Static from a floor grommet's brushes has to cross an insulating foam gasket to reach the floor tile, and this part makes that bridge. The gasket is 3 mm thick with a 10 mm round hole. Above the hole, the grommet's dissipative plastic base has a round seat, also 10 mm wide and 0.5 mm deep; below it is the flat tile. Heights scatter by up to 0.5 mm. Half of the grommets' bases are not stuck down: they rest on the tile with only about 3 N of weight, shared by two of these parts, and should not be lifted noticeably. Each grommet takes four, which makes 160,000 a year.

Contact has to survive the scatter in height without a hard point under a light base, so I use a soft disc of dissipative PE foam with conductive adhesive on its top face. A metal stud long enough to be sure of touching would hold the base off its gasket.

From seat to tile is 3.5 mm. The disc is 4.5 mm thick, so it stands 1 mm proud of the gasket and is squeezed by 22% of its thickness when the base is down. The worst scatter uses up half of that: where the gap is 0.5 mm over, 0.5 mm of squeeze is left. A disc of 4 mm would touch the tile there with no pressure, and the contact could fail.

The disc is only 5 mm in diameter, to spare the light base. Soft PE foam squeezed by 1 mm in 4.5 pushes back with roughly 0.035 N/mm², so two discs of 9.5 mm (142 mm²) would push with about 5 N and lift a base of 3 N. Two of 5 mm (39 mm²) push with about 1.4 N, and with about 2.2 N where the gap is 0.5 mm under and the foam gives roughly 0.055 N/mm².

It has 2.5 mm of room all round in the hole when centred, so it drops in without rubbing, and it works anywhere in the seat. The plain round shape fits at any angle, adhesive side up, and is cut from sheet with a steel-rule die. How far it lifts an unstuck base has to be tested at 5 mm diameter and 4.5 mm thick, with the foam that is to be bought, since grades differ in stiffness.

The part in CadQuery (millimetres):

```python
"""Static button."""

import cadquery as cq

STATIC_D = 5  # small, so that two do not lift an unstuck base
STATIC_T = 4.5  # free thickness: 1 more than from seat to tile, for a scatter of 0.5

result = cq.Workplane("XY").circle(STATIC_D / 2).extrude(STATIC_T)
```
